Small basket wheels on hard plastic hubs would clatter on shop tiles, so each needs a soft tread that carries 83 N at walking pace. The hub's rim is 28 mm across and 10 mm wide, with a ridge 0.8 mm high and about 2 mm wide round its middle; the wheel's axis is 17 mm above the floor, inside an arch of 19.5 mm radius. The tread must stay on when the basket is dragged sideways, and the shop needs 200,000 a year.

The axis height sets the outside diameter at 34 mm, which leaves 2.5 mm to the arch and 3 mm of tread over the rim.

I use a thermoplastic elastomer, moulded directly onto the hub. It is soft enough to quieten the tiles, and it fills in round the ridge, which holds it against sideways drag. A separate ring would have to be stretched over that ridge.

The tread covers the full 10 mm of the rim. Its edges are rounded to 2 mm, so that it rides over tile joints when the basket turns.

CAD program (FreeCAD, mm):

```python
"""Tyre."""

import FreeCAD as App
import Part
from FreeCAD import Vector

WHEEL_D = 34
WHEEL_W = 10
HUB_D = 28

half, outer = WHEEL_W / 2, HUB_D / 2

# rim, with a ridge that keys the tyre
profile = Part.makePolygon([
    Vector(x, 0, z) for x, z in [
        (0, -half), (outer - 0.1, -half), (outer, -1.2), (outer + 0.7, -1),
        (outer + 0.8, 0),
        (outer + 0.7, 1), (outer, 1.2), (outer - 0.1, half), (0, half),
        (0, -half),
    ]
])
rim = Part.Face(profile).revolve(Vector(0, 0, 0), Vector(0, 0, 1), 360)

# upper half of the tyre, mirrored to give the lower one
upper = Part.makeCylinder(WHEEL_D / 2, half)
top_edges = [e for e in upper.Edges if e.BoundBox.ZMin > half - 0.01]
upper = upper.makeFillet(2, top_edges).cut(rim)

tyre = upper.fuse(upper.mirror(Vector(0, 0, 0), Vector(0, 0, 1)))

result = tyre
Part.show(result)
```
